Four silver ribbons, each 1.8 mm wide and 0.08 mm thick, are wound in a helix inside a sand-filled fuse, and this part carries them. Sand must reach both faces of the ribbon over most of its length, because that is what quenches the arcs. At each end a metal cup, 24 mm inside, 25 mm outside and 10 mm deep, is cemented on; the cups' floors are 426 mm apart. The ribbons should run straight onto the cups, level with their outside.

From one end, a 14 mm tube reaches 42 mm into the middle and needs at least 1 mm all round; a wire coil 9 mm across fills much of the rest. Everything must stay within 28 mm across. The winding runs near 150 °C, and a short circuit heats it in milliseconds. The yearly number is 30,000.

Sudden heat next to a cold core calls for a ceramic that hardly expands, so this is cordierite, C410. One constant section, extruded and fired, gives the full 426 mm length cheaply.

Eight ribs carry the ribbons on round tips of 0.8 mm radius, which do not crease the silver. The ribs reach 26.9 mm across, and that puts the middle of each straight span level with the 25 mm cups. The root is 20.5 mm across, so 2.2 mm of sand fits beneath the ribbon there. Radii of 1.5 mm blend the ribs into the root.

A 16.5 mm bore gives the 14 mm tube 1.25 mm all round and leaves a 2 mm wall. Each end is turned down green and ground to 23.8 mm over 10.5 mm: 0.1 mm all round for cement, and 0.5 mm beyond the cup's rim. A 0.8 mm chamfer leads into the cup.

The part in build123d (millimetres):

```python
"""Hollow star core, drawn as ground. A stock above 0 gives the fired blank, with that much left on the cups' seats and the ends."""

from math import cos, hypot, radians
from build123d import *

CORE_L, CORE_BORE, CORE_ROOT_D = 426, 16.5, 20.5
RIBS, RIB_R, RIB_ROOT_R = 8, 0.8, 1.5
CORE_SEAT_D, CORE_SEAT_L, CORE_CHAMFER = 23.8, 10.5, 0.8
SHELL_D = 25
RIB_ANGLE = 360 / RIBS
RIB_CIRCLE_R = (SHELL_D / 2 - RIB_R) / cos(radians(RIB_ANGLE / 2))
stock = 0

seat_r, end = CORE_SEAT_D / 2 + stock, CORE_L / 2 + stock
with BuildPart() as core:
    with BuildSketch():
        Circle(CORE_ROOT_D / 2)
        with PolarLocations(RIB_CIRCLE_R / 2, RIBS):
            SlotCenterToCenter(RIB_CIRCLE_R, 2 * RIB_R)
        fillet([v for v in vertices() if hypot(v.X, v.Y) < RIB_CIRCLE_R], RIB_ROOT_R)
        Circle(CORE_BORE / 2, mode=Mode.SUBTRACT)
    extrude(amount=end, both=True)
    with BuildSketch(Plane.XZ):
        lead_in = CORE_CHAMFER + 2 * stock
        Polygon((seat_r, CORE_L / 2 - CORE_SEAT_L), (SHELL_D, CORE_L / 2 - CORE_SEAT_L), (SHELL_D, end),
                (seat_r - lead_in, end), (seat_r, end - lead_in), align=None)
        mirror(about=Plane.XZ)
    revolve(axis=Axis.Z, mode=Mode.SUBTRACT)

result = core.part
```
